This part is the back of a toy robot's head, 50,000 a year. From the seam plane (y = 0, rearward positive), the centre line and the table (z = 0):

- Front half: joined at y = 0 by two 2.6 mm screws at (x ±39.5, z 88), reached from behind and seated at y = -21.
- Base: rim at z = 20, screws rising at (±27.8, 36.8).
- Loudspeaker: 36 mm across, rim against y = 53.5 at z = 80; its clamp has screws 23.5 mm above and below.
- Cards 54 mm wide drop through the roof at y = 29. Their guide is screwed on at (x ±24.5, z 85.5), face at y = 31.
- Buttons through the roof at y = 6: 24 mm in the middle, 10 mm at x = ±22.5. Their board, 1.6 mm thick, has its underside at z = 114.9.
- Ears: half of each, 37 mm across, at (x ±52.2, z 98.5), leaning 18 degrees.
- USB-C plug grip, 12.35 x 6.5 mm, at z = 35.2.
- A 7.6 mm arm rod at z = 55 swings 24 degrees back about (±20, 14.5) and must then be stopped, under about 125 N.

Everything here is set by what passes through the wall or hangs on it. I mould the shell in ABS, 2 mm thick, so that bosses, ribs and grille come in one shot.

The joining screws sit at the bottom of two wells, 5.6 mm across at their narrow end, that run right through to the front half. Short screws then do the job, and the front stays free of holes. A lip about 1 mm thick and 1.5 mm long lines up the seam.

A ring seats the speaker behind seven slots of 2.2 mm. The card slot is 55 x 1.2 mm at its narrowest, which gives the card 1 mm in width. Ribs under the roof hold the button board in slots, so it needs no screws; two of them also back up the card. The USB opening is 13 x 7 mm, to let the plug's grip enter.

The rod slot ends at y = 36 and stops the rod there, about 30 degrees back: 6 degrees past its swing, at the end of which it is still 4 mm short of the wall. That misses the brief. The slot's end must come forward to y = 33.5, which stops the rod at about 24 degrees with the pen lifted and 26 with it down; any further forward would cut into the swing, as the rod moves 1 mm back when the pen lifts. The wall's inner edge there then needs a 0.7 mm bevel, to clear the curved shield that turns with the rod. Slides form the roof holes and lower screw holes.

The model, in CadQuery:

```python
"""Rear shell."""

import math
import cadquery as cq

WALL = 2
DRAFT = 1
LONG_DRAFT = 0.6  # on deep ribs, posts and bores
RIB = 1.2
ROOT_R = 0.5
BOSS, PILOT, CLEAR = 5.6, 2.1, 2.9  # for 2.6 mm thread-forming screws
BOARD = 1.6
SEAM_ROW = (0, 55, -4, 128.5, 62, 3.15, 3)
FRONT = (SEAM_ROW, (-8, 54.8, -3.8, 128.3, 62, 3.15, 2.95), (-22, 53.5, -2, 125.5, 62, 3.2, 2.6), (-33, 50, 0, 121.5, 63, 3.3, 2.25),
         (-37.5, 47.5, 7, 119, 65, 3.3, 2.3), (-39, 46.7, 21.5, 118, 67, 3.3, 3.1), (-41, 46.5, 23, 117.5, 68, 3.3, 3.2),
         (-46.5, 45.7, 24, 116.5, 68, 3.3, 3.2), (-48.3, 41.5, 29.5, 112.5, 68, 3.5, 3.5), (-48.5, 37, 37.5, 109, 68, 3.7, 4.2))
REAR = (SEAM_ROW, (14, 54.8, -3.7, 128.2, 62, 3.15, 2.95), (32, 53.3, -2, 127.7, 62, 3.15, 2.6), (53, 40.5, 6, 121, 63, 3, 2.4),
        (57.5, 30, 26, 104, 64, 2.9, 2.6), (58, 10, 54, 76, 65, 2.6, 2.6))
SEAM_Z = 20
LIP = 1.5  # overlap of the shells; their seam runs over the ears
SHELL_SCREWS = [(x, 88) for x in (-39.5, 39.5)]  # x, z
WELL_D, WELL_END, WELL_FOOT = 5.6, -23, 35  # screw wells of the rear shell, which flare from their foot to the wall
EAR_D = 37
EAR_FLANGE_D = 41
EAR_AT, EAR_LEAN = (52.2, 98.5), 18  # x, z where its axis leaves the shell
EAR_SUNK = -6.4
EAR_FLANGE_T = 1.4
EAR_WALL, EAR_NOTCH = 1.6, 1  # the middle rib of each shell stands in a notch of the flange
EAR_RIBS, EAR_JAW = (-12.5, 0, 12.5), 3.5  # three ribs of each shell reach under the flange and the wall
BUTTON_Y = 6
LARGE_D = 24
SMALL_D = 10
SMALL_X = 22.5
LARGE_FLANGE_Z = 125.4
BUTTON_PLAY = 0.2
KEY_Z = 121.5
KEY_H = 5
BUTTON_BOARD_Z, BUTTON_BOARD = KEY_Z - KEY_H - BOARD, (59.2, 21)
BUTTON_BOARD_Y = 4
BUTTON_RIB_X, BUTTON_TAB = 30.6, (2.5, 13)  # the board lies between two ribs, with a tab in each
BUTTON_JAW_X, BUTTON_JAW = 15, 8  # two more ribs carry it between the buttons, and guide the card behind them
FOOT_PLACES = ((33, -34), (31, 40))  # front and rear
FOOT_OFFSET = 4.5
FEET = [(s * x, y, math.degrees(math.atan2(-math.copysign(1, y), -s))) for x, y in FOOT_PLACES for s in (-1, 1)]  # x, y, way of the screw
FOOT_SCREWS = [(x + FOOT_OFFSET * math.cos(math.radians(a)), y + FOOT_OFFSET * math.sin(math.radians(a))) for x, y, a in FEET]
CORNER_BOSS_W, CORNER_BOSS_H = 5.2, 6.5
SLOT_Y, SLOT_Z, SLOT_R = (-21.2, 36), (50.2, 61.6), 3
CHARGE_Z = 32
CHARGE_Y = 42.5
USB_OPENING, USB_Z = (13, 7), CHARGE_Z + BOARD + 1.6  # for a USB-C plug's grip, 12.35 x 6.5
SPEAKER_D, SPEAKER_Z, SPEAKER_Y, SPEAKER_RIM = 36, 80, 53.5, 1.2
CLAMP_T, CLAMP_PITCH = 4.5, 47
CARD_W, CARD_GAP, CARD_Y, CARD_LOW = 54, 1, 29, 90
GUIDE_T = 1.5
GUIDE_SPLIT = 96
GUIDE_SCREWS = [(x, 85.5) for x in (-24.5, 24.5)]
tan, sin, cos = (lambda a, f=f: f(math.radians(a)) for f in (math.tan, math.sin, math.cos))


def spot(axis, u, v, w):
    """The point w along an axis; u and v are the other two coordinates in the order x, y, z."""
    return cq.Vector(*{"x": (w, u, v), "y": (u, w, v), "z": (u, v, w)}[axis])


def post(d, root, tip, at=((0, 0),), axis="z", draft=DRAFT):
    """Round bosses or holes, d across at the tip and wider toward the root or mouth."""
    length, way = abs(tip - root), spot(axis, 0, 0, tip - root)
    feet = [spot(axis, u, v, root) for u, v in at]
    if draft:
        posts = [cq.Solid.makeCone(d / 2 + length * tan(draft), d / 2, length, p, way) for p in feet]
    else:
        posts = [cq.Solid.makeCylinder(d / 2, length, p, way) for p in feet]
    return cq.Compound.makeCompound(posts)


def slab(us, vs, root, tip, axis="z", draft=DRAFT):
    """A rib or pocket that spans us and vs at the tip and is wider toward the root or mouth."""
    (u0, u1), (v0, v1), more = sorted(us), sorted(vs), abs(tip - root) * tan(draft)
    a, b = ([spot(axis, u, v, w) for u, v in ((u0 - g, v0 - g), (u1 + g, v0 - g), (u1 + g, v1 + g), (u0 - g, v1 + g))] for w, g in ((root, more), (tip, 0)))
    sides = [a, b, *([a[k - 1], a[k], b[k], b[k - 1]] for k in range(4))]
    faces = [cq.Face.makeFromWires(cq.Wire.makePolygon(corners, close=True)) for corners in sides]
    return cq.Solid.makeSolid(cq.Shell.makeShell(faces))


def about(middle, size):
    return middle - size / 2, middle + size / 2


def spline(rows, t):
    """The row at t (0 to 1) on the cubic B-spline that the control rows span."""
    spans = len(rows) - 3
    knots = [0, 0, 0, *(k / spans for k in range(spans + 1)), 1, 1, 1]
    first = max(0, min(int(t * spans), spans - 1))
    near = list(rows[first:first + 4])
    for level in (1, 2, 3):
        for j in range(3, level - 1, -1):
            f = (t - knots[first + j]) / (knots[first + j + 4 - level] - knots[first + j])
            near[j] = [a + f * (b - a) for a, b in zip(near[j - 1], near[j])]
    return near[3]


def on_section(row, angle):
    y, half, low, high, mid, above, below = row
    reach, n = (high - mid, above) if sin(angle) > 0 else (mid - low, below)
    r = (abs(cos(angle)) ** n + abs(sin(angle)) ** n) ** (-1 / n)
    return cq.Vector(half * r * cos(angle), y, mid + reach * r * sin(angle))


ROUND = [7.5 * k - 90 for k in range(48)]


def closed(points):
    return cq.Wire.assembleEdges([cq.Edge.makeSpline(points, periodic=True, parameters=list(range(len(points) + 1)))])


def skin_section(rows, t, inset):
    """The outline at t, moved inward square to the skin."""
    points, way = [], math.copysign(1, rows[-1][0])
    for angle in ROUND:
        here = on_section(spline(rows, t), angle)
        along = on_section(spline(rows, t + 0.001), angle) - on_section(spline(rows, t - 0.001), angle)
        across = on_section(spline(rows, t), angle + 0.5) - on_section(spline(rows, t), angle - 0.5)
        moved = here - (along if t else cq.Vector(0, way, 0)).cross(across).normalized() * (inset * way)
        points.append(cq.Vector(moved.x, here.y - way * inset * t, moved.z) if t in (0, 1) else moved)
    return closed(points)


def skin(rows, inset=0):
    """The front or rear half of the body as a solid, inset from the outside."""
    count = 3 * len(rows)
    return cq.Solid.makeLoft([skin_section(rows, 1 - (1 - k / count) ** 1.3, inset) for k in range(count + 1)])


def seam_face(inset):
    return cq.Face.makeFromWires(skin_section(FRONT, 0, inset))


def ear_place(side):
    return cq.Location((side * EAR_AT[0], 0, EAR_AT[1]), (0, 1, 0), side * (90 - EAR_LEAN))


def ear_ribs(way, far):
    """In the ear's frame: ribs with a slot for its flange, whose lower jaws reach in under its wall."""
    low = EAR_SUNK - EAR_FLANGE_T
    ribs = cq.Workplane()
    for x in EAR_RIBS:
        reach = lambda d, more: way * (math.sqrt((d / 2) ** 2 - x ** 2) + more)
        ribs = (
            ribs.union(slab(about(x, RIB), (low - EAR_JAW, 3), far, reach(EAR_D - 2 * EAR_WALL, -0.6), "y", LONG_DRAFT))
            .cut(slab(about(x, 4), (EAR_SUNK - 0.5, 5), 0, reach(EAR_D, 1 if x else 0.4), "y", LONG_DRAFT))
            .cut(slab(about(x, 4), (low - 0.05, EAR_SUNK + 0.1), 0, reach(EAR_FLANGE_D, 0.9 if x else 0.1 - EAR_NOTCH), "y", LONG_DRAFT))
        )
    return ribs.val()


def shell_fittings(way):
    """Ribs and bosses of a shell, run on into its wall; way is -1 for the front and 1 for the rear."""
    far, jaw_low = way * 58, BUTTON_BOARD_Z - BUTTON_JAW
    board_zs = (BUTTON_BOARD_Z, BUTTON_BOARD_Z + BOARD + 0.2)
    fittings = cq.Workplane()
    for side in (-1, 1):  # the button board lies in slots
        fittings = fittings.union(slab(about(side * BUTTON_RIB_X, RIB), (BUTTON_BOARD_Z - 4, 127), far, way * 0.5, "y", LONG_DRAFT))
        if way > 0:
            fittings = fittings.union(slab(about(side * BUTTON_JAW_X, RIB), (GUIDE_SPLIT + 0.7, 128), far, 0.5, "y", LONG_DRAFT))
    fittings = fittings.cut(slab((-35, 35), board_zs, 0, BUTTON_BOARD_Y + way * (BUTTON_TAB[1] / 2 + 0.1), "y", LONG_DRAFT))
    if way > 0:
        fittings = (
            fittings.cut(slab((-20, 20), board_zs, 0, BUTTON_BOARD_Y + BUTTON_BOARD[1] / 2 + 0.2, "y", LONG_DRAFT))
            .cut(slab((-20, 20), (CARD_LOW, jaw_low), 0, CARD_Y + CARD_GAP / 2 + 0.1, "y", LONG_DRAFT))
        )
    for side in (-1, 1):
        fittings = fittings.union(ear_ribs(way, far).moved(ear_place(side)))
    for x, y in FOOT_SCREWS:
        if y * way > 0:
            fittings = fittings.union(
                slab(about(x, CORNER_BOSS_W), (SEAM_Z - 1, SEAM_Z + CORNER_BOSS_H), far, y - way * CORNER_BOSS_W / 2, "y", LONG_DRAFT)
            )
    return fittings


def shell_room(rows, fittings):
    """The room inside a shell, rounded at the roots of its ribs and bosses."""
    whole = skin(rows, WALL)
    room = whole.cut(fittings).clean().Solids()[0]
    roots = cq.Compound.makeCompound(room.Edges()).cut(*whole.Edges(), *fittings.Edges())
    return room.fillet(ROOT_R, roots.Edges())


def card_slot():
    """Through the rear shell's roof and the two ribs under it."""
    return slab(about(0, CARD_W + 1), about(CARD_Y, CARD_GAP + 0.2), 135, BUTTON_BOARD_Z - BUTTON_JAW - 0.2, draft=LONG_DRAFT)


def seam_openings(way):
    """The halves of the ear holes, rod slots and large button's hole that lie in one shell."""
    ears = [cq.Solid.makeCylinder(EAR_D / 2 + 0.1, 12, cq.Vector(0, 0, EAR_SUNK + 0.1)).moved(ear_place(side)) for side in (-1, 1)]
    end, (low, high) = SLOT_Y[way > 0], SLOT_Z
    more = (abs(end) + 3) * tan(LONG_DRAFT)
    slots = [
        cq.Workplane("YZ", origin=(side * 45, 0, 0))
        .polyline([(-way * 3, low - more), (end, low), (end, high), (-way * 3, high + more)])
        .close()
        .extrude(side * 15)
        .edges("|X and >Y" if way > 0 else "|X and <Y")
        .fillet(SLOT_R)
        .val()
        for side in (-1, 1)
    ]
    return [*ears, *slots, cq.Solid.makeCylinder(LARGE_D / 2 + BUTTON_PLAY, 10, cq.Vector(0, BUTTON_Y, LARGE_FLANGE_Z - 2))]


def shell_openings(way):
    below = cq.Workplane(origin=(0, 0, SEAM_Z - 30)).box(130, 130, 30, centered=(True, True, False)).val()
    pilots = post(PILOT, SEAM_Z, SEAM_Z + CORNER_BOSS_H + 1, [p for p in FOOT_SCREWS if p[1] * way > 0], draft=0)
    return [*seam_openings(way), below, pilots]


back = REAR[-1][0]
clamp_screws = [(0, z) for z in about(SPEAKER_Z, CLAMP_PITCH)]
well = lambda y: WELL_D + 2.8 + 2 * (y - WELL_END) * tan(LONG_DRAFT)
inside = (
    shell_fittings(1)
    .union(post(SPEAKER_D + 3, back, SPEAKER_Y - 1, [(0, SPEAKER_Z)], "y"))
    .cut(post(SPEAKER_D + 0.3, SPEAKER_Y - 1, SPEAKER_Y, [(0, SPEAKER_Z)], "y"))
    .cut(post(SPEAKER_D - 3, SPEAKER_Y, back, [(0, SPEAKER_Z)], "y"))
    .union(post(BOSS, back, SPEAKER_Y - SPEAKER_RIM - CLAMP_T, clamp_screws, "y"))
    .union(post(BOSS, back, CARD_Y + CARD_GAP / 2 + GUIDE_T, GUIDE_SCREWS, "y", LONG_DRAFT))
    .union(post(well(WELL_FOOT), back, WELL_FOOT, SHELL_SCREWS, "y"))
    .union(post(well(0), WELL_FOOT, 0, SHELL_SCREWS, "y", LONG_DRAFT))
)

lip = cq.Solid.extrudeLinear(seam_face(WALL / 2 + 0.05), cq.Vector(0, -LIP, 0)).cut(
    cq.Solid.extrudeLinear(seam_face(WALL), cq.Vector(0, -LIP, 0))
)

grille = cq.Workplane("XZ", origin=(0, SPEAKER_Y, SPEAKER_Z))
for k in range(-3, 4):
    grille = grille.moveTo(0, 4.2 * k).slot2D(2 * math.sqrt(15.6 ** 2 - (4.2 * k) ** 2), 2.2)
grille = grille.extrude(-10)

usb = cq.Workplane("XZ", origin=(0, CHARGE_Y, USB_Z)).rect(*USB_OPENING).extrude(-20).edges("|Y").fillet(2.5)

shell = (
    cq.Workplane(obj=skin(REAR))
    .cut(shell_room(REAR, inside.val()))
    .union(post(well(WELL_END), 0, WELL_END, SHELL_SCREWS, "y", LONG_DRAFT))
    .union(lip)
    .cut(post(WELL_D, back, WELL_END + WALL, SHELL_SCREWS, "y", LONG_DRAFT))
    .cut(post(CLEAR, WELL_END, WELL_END + WALL, SHELL_SCREWS, "y", 0))
    .cut(post(PILOT - 0.1, SPEAKER_Y - 6, SPEAKER_Y + 1.3, clamp_screws, "y", LONG_DRAFT))
    .cut(post(PILOT - 0.1, CARD_Y, CARD_Y + 10, GUIDE_SCREWS, "y", LONG_DRAFT))
    .cut(grille)
    .cut(usb)
    .cut(card_slot())
    .cut(post(SMALL_D + 2 * BUTTON_PLAY, 130, 120, [(x, BUTTON_Y) for x in (-SMALL_X, SMALL_X)], draft=0))
)
for opening in shell_openings(1):
    shell = shell.cut(opening)

result = shell
```
